- 200 a year: two for each small biped robot, one under each foot.
- The sole spreads the robot's weight on flat indoor floors, and a soft cover is taped on top of it.
- Datum: the floor point under the ankle's pitch axis; x to the robot's left, y back, in mm.
- The ankle bracket stands on the sole. Its flat foot is 26 wide and 42 long, with four tapped M2 holes on a 15 circle, on the x and y lines through its centre.
- That centre lies at y 9.5, and at x -5.3 on the left foot or +5.3 on the right.
- Nothing may stand out below the sole.
- Load: 23.5 N, at worst all at the toe.
- Room: towards the other foot, stay within 35 of the bracket's centre.
- One spare should fit either foot.

One spare for both feet means a symmetrical plate with both screw patterns: eight holes. The closest two are 4.4 mm apart, which leaves 1 mm between their 3.4 mm countersinks. Countersunk screws keep the underside flat.

I take 1.2 mm aluminium sheet, laser cut and bent. The plate is 68 mm wide and runs from 50 mm before the pitch axis to 55 mm behind it. Toward the other foot it reaches 34 - 5.3 = 28.7 mm from the bracket's centre.

With the whole load at the toe, the lever from the bracket's flat foot is 38.5 mm: 23.5 x 38.5 / (63 x 1.2² / 6) = 60 MPa, which this alloy bears.

Both long edges are bent up to 5.8 mm. These lips stiffen the sides and shield the cover's lower edge. Three slots interrupt each bend.

CAD program (OpenSCAD, mm):

```openscad
// Sole.

$fn = 96;

THIN = 1.2;
THIN_SETBACK = 2 * THIN;
PIP_IN = 2.5;  // relief holes, from the ends of a bend
M2_CLEAR = 2.2;
FLAT_HEAD = 3.4;  // JCIS 10-70 M2 countersunk, 90 degrees
SERVO_W = 19;
HALF_W = SERVO_W / 2;
HORN_CIRCLE = 7.5;
SOLE_HALF = 34;
SOLE_OUT = 5.3;
SOLE_LIP = 5.8;
SOLE_LIP_Y = [-40, 47.5];
SOLE_TOE = -51;
SOLE_HEEL = 55;
SOLE_SLOTS = [[-34, -17], [-9, 13], [21, 41]];

front = SOLE_LIP_Y[0];
back = SOLE_LIP_Y[1];
flat = SOLE_HALF - THIN_SETBACK;
eps = 0.01;
ARC_STEPS = 24;

function unit(v) = v / norm(v);

function arc(centre, radius, from, to) =
    [for (k = [0 : ARC_STEPS])
        let (a = from + (to - from) * k / ARC_STEPS)
        centre + radius * [cos(a), sin(a)]];

// A symmetric outline from its right half.
function whole(half) = concat(half, [
    for (k = [len(half) - 1 : -1 : 0])
        let (p = half[k])
        if (p[0] != 0)
            len(p) == 2 ? [-p[0], p[1]] : [-p[0], p[1], p[2]]
]);

function rounded(before, here, after, radius) =
    let (
        to_before = unit(before - here),
        to_after = unit(after - here),
        half = acos(to_before * to_after) / 2,
        inward = unit(to_before + to_after),
        middle = atan2(-inward[1], -inward[0])
    )
    arc(here + inward * radius / sin(half), radius, middle - 90 + half, middle + 90 - half);

// A face inside the points, counterclockwise; a third number rounds that corner.
module outline(points) {
    n = len(points);
    spots = [for (p = points) [p[0], p[1]]];
    polygon([
        for (k = [0 : n - 1])
            each len(points[k]) == 2
                ? [spots[k]]
                : rounded(spots[(k + n - 1) % n], spots[k], spots[(k + 1) % n], points[k][2])
    ]);
}

module both_sides() {
    children();
    mirror([1, 0, 0]) children();
}

module countersunk_hole() {
    rotate_extrude()
        polygon([
            [0, -eps],
            [FLAT_HEAD / 2 + eps, -eps],
            [M2_CLEAR / 2, (FLAT_HEAD - M2_CLEAR) / 2],
            [M2_CLEAR / 2, THIN + eps],
            [0, THIN + eps]
        ]);
}

module sole_screws() {
    for (a = [0 : 90 : 270])
        translate([HORN_CIRCLE * cos(a) - SOLE_OUT, HORN_CIRCLE * sin(a) + HALF_W, 0])
            countersunk_hole();
}

module plate() {
    linear_extrude(THIN)
        outline(whole([
            [0, SOLE_TOE - 1, 110],
            [flat - 1, SOLE_TOE + 5, 5],
            [flat, front],
            [flat, back],
            [flat - 7, SOLE_HEEL, 6]
        ]));
}

module lip() {
    translate([SOLE_HALF - THIN, 0, 0])
        rotate([90, 0, 90])
            linear_extrude(THIN)
                outline([
                    [front, THIN_SETBACK],
                    [back, THIN_SETBACK],
                    [back, SOLE_LIP, 2],
                    [front, SOLE_LIP, 2]
                ]);
}

// Section of the bend, running slightly into the plate and the lip.
module bend_section() {
    centre = [flat, THIN_SETBACK];
    polygon(concat(
        [[flat - eps, 0]],
        arc(centre, 2 * THIN, -90, 0),
        [[SOLE_HALF, THIN_SETBACK + eps], [SOLE_HALF - THIN, THIN_SETBACK + eps]],
        arc(centre, THIN, 0, -90),
        [[flat - eps, THIN]]
    ));
}

// The bend between the plate and the lip, interrupted by the slots.
module bend() {
    marks = [front, for (slot = SOLE_SLOTS) each slot, back];
    for (k = [0 : 2 : len(marks) - 2])
        translate([0, marks[k + 1], 0])
            rotate([90, 0, 0])
                linear_extrude(marks[k + 1] - marks[k])
                    bend_section();
}

// A relief hole near each end of the bend.
module pips() {
    for (y = [front + PIP_IN, back - PIP_IN])
        translate([flat, y, THIN_SETBACK])
            rotate([0, 135, 0])
                translate([0, 0, 1.5 * THIN])
                    cylinder(h = 1.6 * THIN, r1 = 0.35 * THIN, r2 = 0.7 * THIN, center = true);
}

// Drilled for the yoke of either leg.
module sole() {
    difference() {
        union() {
            plate();
            both_sides() {
                lip();
                bend();
            }
        }
        both_sides() {
            pips();
            sole_screws();
        }
    }
}

sole();
```
